- Closes the fan end of a pump motor, holds the rear bearing and supports the fan cowl.
- Datum: the frame's rear face, on the shaft axis; distances run toward the fan.
- Frame: 110 mm bore. Four M5 bolts on a 128 mm circle, at 45°, pull with about 4 kN each.
- 6203 bearing from -1 to 11 mm. It must slide as the shaft grows, against a wave washer 2.5 mm high that pushes with 85 N.
- Behind that, a 16 × 28 × 7 lip seal on the 16 mm shaft.
- Stator coil ends: 96 mm across, reaching 9 mm.
- Rotor, spinning: its cage ring ends at -3.5 mm. The balance pips on it lie between 50.6 and 58.6 mm across and reach 0.5 mm, so they pass around the bearing hub.
- Fan: starts at 26 mm.
- Cowl: mouth at 1 mm, 132 mm across inside at mid-side, narrowing 1° per side. Its two M4 screws enter from left and right at 13 mm. Cooling air leaves forward through this mouth.
- Hosed plant rooms, IP55. Yearly need: 20,000.

The bearing and the frame must share one axis, so the 109.92 mm spigot, the 40 mm bearing bore and the 28 mm seal bore are all turned from the same side in one chucking. Apart from the seating face and the screw holes, the rest stays as die cast in A380.

The bearing bore ends at 13.5 mm. That leaves 2.5 mm behind the bearing for the wave washer, which keeps it loaded while it floats. The hub stops at 23.5 mm, 2.5 mm short of the fan.

Four ears carry the bolts outside the frame. At 7 mm thick and about 22 mm wide, with the bolt 6 mm out from the wall, bending is 4,000 × 6 / (22 × 7²/6) = 134 MPa. A380 yields at about 160 MPa, so they should not be thinner.

The cowl sits on four lugs 9 mm wide instead of a full ring, which would block the air. The lugs have the cowl's own 1° slope, and the left and right ones are tapped M4.

CAD program (build123d, mm):

```python
"""Rear shield."""

from math import radians, tan
from build123d import *

STOCK = 0.5  # on die-cast faces that are machined
BEARING_D = 40
BEARING_W = 12
REAR_BEARING_X = 325
LIP_D = 28
LIP_DEPTH = 8
LIP_HOLE = 20
WAVE_H = 2.5
STATOR_D = 110
FRAME_X = 216
FRAME_L = 110
SHIELD_R = 58
SPIGOT_L = 3
BOLT_R = 64
EAR_T = 7
COWL_TAP = (9.5, 11)
COWL_X = 327
COWL_HALF = 68
COWL_SCREW_X = 339
WALL = 2
SHIELD_X = FRAME_X + FRAME_L
SPIGOT_R = STATOR_D / 2 - 0.04


def section(*points, radius=0):
    """A half section of (radius, z) corners, to be revolved."""
    face = Face(Wire.make_polygon([(r, 0, z) for r, z in points]))
    return face.fillet_2d(radius, [v for v in face.vertices() if v.X > 0]) if radius else face


def bearing_bores(shoulder, way):
    """The seats of a lip seal and its bearing; both come from the side way, and stop on a shoulder."""
    floor, mouth = shoulder - LIP_DEPTH * way, shoulder + 20 * way
    return section((0, floor), (LIP_D / 2, floor), (LIP_D / 2, shoulder), (BEARING_D / 2, shoulder), (BEARING_D / 2, mouth), (0, mouth))


def spigot_cut(face, way):
    tip = face + SPIGOT_L * way
    return section((50, tip), (SPIGOT_R, tip), (SPIGOT_R, face), (75, face), (75, tip + way), (50, tip + way))


COWL_BOSS = Plane((COWL_HALF - WALL - (COWL_SCREW_X - COWL_X) * tan(radians(1)), 0, COWL_SCREW_X - SHIELD_X), (0, 1, 0), (1, 0, 0))
REAR_SEAT = REAR_BEARING_X + BEARING_W + WAVE_H - SHIELD_X


def shield_casting():
    lip, bore, seat, tip = LIP_D / 2 - STOCK, BEARING_D / 2 - STOCK, REAR_SEAT - STOCK, -SPIGOT_L - STOCK
    with BuildPart() as casting:
        revolve(section((0, tip), (SPIGOT_R + 0.4, tip), (SPIGOT_R + 0.6, -STOCK), (SHIELD_R + 0.5, -STOCK), (SHIELD_R, 18), (SHIELD_R - 2, 20),
                        (19, 20), (18.5, 23.5), (0, 23.5)), Axis.Z)
        with BuildSketch(Plane.XY.offset(-STOCK)), PolarLocations(BOLT_R - 5, 4, 45):
            Circle(11)
        extrude(amount=EAR_T + STOCK, taper=2)
        with BuildSketch(Plane.XY.offset(-STOCK)), PolarLocations(COWL_HALF - WALL - 8, 4):  # the cowl sits on four lugs, and is screwed to two
            RectangleRounded(16, 9, 1)
        extrude(amount=18, taper=1)
        revolve(section((0, tip - 2), (52.6, tip - 2), (51.8, 16), (24.7, 16), (24, -2), (bore + 0.3, -2), (bore - 0.3, seat), (lip + 0.2, seat),
                        (lip - 0.2, seat + LIP_DEPTH), (LIP_HOLE / 2 + 0.2, seat + LIP_DEPTH), (LIP_HOLE / 2 - 0.2, 26), (0, 26), radius=1), Axis.Z, mode=Mode.SUBTRACT)
    return casting.part


with BuildPart() as shield:
    add(shield_casting())
    for cut in (spigot_cut(0, -1), bearing_bores(REAR_SEAT, -1)):
        revolve(cut, Axis.Z, mode=Mode.SUBTRACT)
    with PolarLocations(BOLT_R, 4, 45):
        Hole(5.5 / 2)
    with PolarLocations(0, 2), Locations(COWL_BOSS.offset(0.1)):
        CounterBoreHole(3.3 / 2, 4 / 2, *COWL_TAP)

result = shield.part
```
